This fixed piece closes the cable end of a drum motor's stator, carries a rotor bearing and holds the shaft that hangs in the bracket.

Distances are from the stator's end face.
- Stator: 74 mm across, stepped to 70 mm over its last 4 mm; air gap 0.3 mm.
- Bearing 6001: 28 mm outside, from 16 to 24 mm, free to slide against a 1 mm wave washer.
- Shaft: 19.97 mm, from 31 mm to its shoulder at 55 mm; 5 mm cross pin at 46 mm.
- Three M4 rods at 31 mm radius, heads at 33 mm.
- Winding heads: radii 20.2 to 28.4 mm, up to 24 mm. Leads leave at 24.3 mm radius, 18° either side of a line midway between two rods; an 8 mm switch there reaches 27.5 mm.
- M4 earth screw.
- Turning shell: 76 mm bore.
- 38 N·m bending, 9.4 N·m torque.
- Oil, 15 mm below the axis, must reach the winding at any mounting angle.
- 10,000 a year.

One cup does all three jobs, so the bearing, the stator and the fixed shaft are lined up by a single part. It is die-cast in A380, then turned from both sides and drilled in a jig.

A rim with a 70.04 mm bore reaches 3.5 mm over the stator's step and centres it, which the 0.3 mm air gap depends on. The cup is 74 mm outside, 1 mm clear of the shell, and tapers slightly to leave the die.

The floor is 5 mm thick and lies 4 mm beyond the winding heads. The bearing sits in a boss that reaches inward inside the ring of the winding head, which keeps the motor short. Outside, a 30 mm hub with 5 mm walls grips 24 mm of shaft, and the cross pin carries the torque.

Three 10 mm holes in the side wall let oil in. At 120° spacing one is always within 60° of the bottom, below the oil's surface. Two 9 mm holes pass the leads, one of them right over the switch. A 5 mm boss takes the earth screw.

CAD program (FreeCAD, mm):

```python
"""Rear shield."""

import math

import FreeCAD as App
import Part
from FreeCAD import Vector

SEAT_D = 20
SEAT_L = 24
HUB_D = 30
CROSS_PIN_D = 5
CROSS_PIN_IN = 9
STATOR_SEAT = 70
ROTOR_BEARING, ROTOR_BEARING_Z, WAVE_GAP = (12, 28, 8), 16, 1  # ISO 15 6001; depths from the stack's face
SHIELD_D, SHIELD_L, SHIELD_FLOOR, SHIELD_LIP, SHIELD_BAND, SHIELD_EYE = 74, 33, 5, 3.5, 8, 23
SPIGOT_PLAY, OIL_HOLE_D, OIL_HOLE_Z = 0.04, 10, 16
TIE_R = 31
LEAD_R, LEAD_ANGLE, LEAD_HOLE_D, EARTH_R, EARTH_ANGLE, EARTH_BOSS = 24.3, 18, 9, 24, 100, 5
REAR_HUB_END = SHIELD_L + SEAT_L - 2
THIRDS = (0, 120, 240)  # oil holes
BETWEEN = (60, 180, 300)  # tie rods
ACROSS = App.Rotation(Vector(0, 1, 0), 90)  # turns z to x


def section(*points):
    """Half section to revolve about z, from (radius, z) corners; a third number is the corner's radius."""
    corners = [Vector(p[0], 0, p[1]) for p in points]
    starts, ends, arcs = [], [], []
    for i, p in enumerate(points):
        corner = corners[i]
        if len(p) == 2:
            starts.append(corner)
            ends.append(corner)
            arcs.append(None)
            continue
        back = (corners[i - 1] - corner).normalize()
        ahead = (corners[(i + 1) % len(corners)] - corner).normalize()
        half_angle = back.getAngle(ahead) / 2
        reach = p[2] / math.tan(half_angle)
        start, end = corner + back * reach, corner + ahead * reach
        middle = corner + (back + ahead).normalize() * (p[2] / math.sin(half_angle) - p[2])
        starts.append(start)
        ends.append(end)
        arcs.append(Part.Arc(start, middle, end).toShape())

    edges = []
    for i, arc in enumerate(arcs):
        edges.append(Part.LineSegment(ends[i - 1], starts[i]).toShape())
        if arc:
            edges.append(arc)
    return Part.Face(Part.Wire(edges))


def round_about(radius, angles, z=0):
    turns = [App.Rotation(Vector(0, 0, 1), angle) for angle in angles]
    return [App.Placement(turn.multVec(Vector(radius, 0, z)), turn) for turn in turns]


def drill(radius, length, place):
    """Cylinder centred on its place."""
    return Part.makeCylinder(radius, length, Vector(0, 0, -length / 2)).transformed(place.toMatrix())


FRONT_SEAT = (ROTOR_BEARING[1] / 2 + 0.01, ROTOR_BEARING_Z + ROTOR_BEARING[2])  # radius and depth
REAR_SEAT = (FRONT_SEAT[0], FRONT_SEAT[1] + WAVE_GAP)
TIE_HOLES = round_about(TIE_R, BETWEEN, SHIELD_L)
OIL_HOLES = [place * App.Placement(Vector(), ACROSS) for place in round_about(SHIELD_D / 2, THIRDS, OIL_HOLE_Z)]
LEAD_HOLES = round_about(LEAD_R, [-LEAD_ANGLE, LEAD_ANGLE], SHIELD_L)


def shield_cup(seat, seat_end, middle, drilled):
    """z = 0 lies on the stack; middle is the outline from the floor's outside to the bearing's shoulder."""
    r, spigot, floor = SHIELD_D / 2, (STATOR_SEAT + SPIGOT_PLAY) / 2, SHIELD_L - SHIELD_FLOOR
    half = section((spigot, 0), (spigot, -SHIELD_LIP), (r, -SHIELD_LIP), (r, SHIELD_BAND), (r - 0.5, SHIELD_L, 1.5), *middle,
                   (SHIELD_EYE / 2, seat_end), (seat, seat_end), (seat, ROTOR_BEARING_Z - 0.5), (seat + 0.5, ROTOR_BEARING_Z - 1),
                   (seat + 3, ROTOR_BEARING_Z - 1), (seat + 3.5, floor, 1.5), (TIE_R + 2.3, floor, 1), (spigot - 1, 0))
    cup = half.revolve(Vector(0, 0, 0), Vector(0, 0, 1), 360)
    if drilled:
        holes = [drill(2.25, 4 * SHIELD_FLOOR, place) for place in TIE_HOLES]
        holes += [drill(OIL_HOLE_D / 2, 12, place) for place in OIL_HOLES]
        cup = cup.cut(holes)
    return cup


drilled = True

floor = SHIELD_L - SHIELD_FLOOR
hub = [(HUB_D / 2 + 0.5, SHIELD_L, 2), (HUB_D / 2, REAR_HUB_END), (SEAT_D / 2, REAR_HUB_END), (SEAT_D / 2, floor), (SHIELD_EYE / 2, floor)]
earth = round_about(EARTH_R, [EARTH_ANGLE], SHIELD_L)[0]

shield = shield_cup(*REAR_SEAT, hub, drilled)
shield = shield.fuse(Part.makeCone(4.8, 4.5, EARTH_BOSS).transformed(earth.toMatrix())).removeSplitter()
if drilled:
    holes = [drill(2, 2 * EARTH_BOSS + 4, earth)]
    holes += [drill(LEAD_HOLE_D / 2, 3 * SHIELD_FLOOR, place) for place in LEAD_HOLES]
    holes.append(drill(CROSS_PIN_D / 2, 2 * HUB_D, App.Placement(Vector(0, 0, REAR_HUB_END - CROSS_PIN_IN), ACROSS)))
    shield = shield.cut(holes)

result = shield.removeSplitter()
Part.show(result)
```
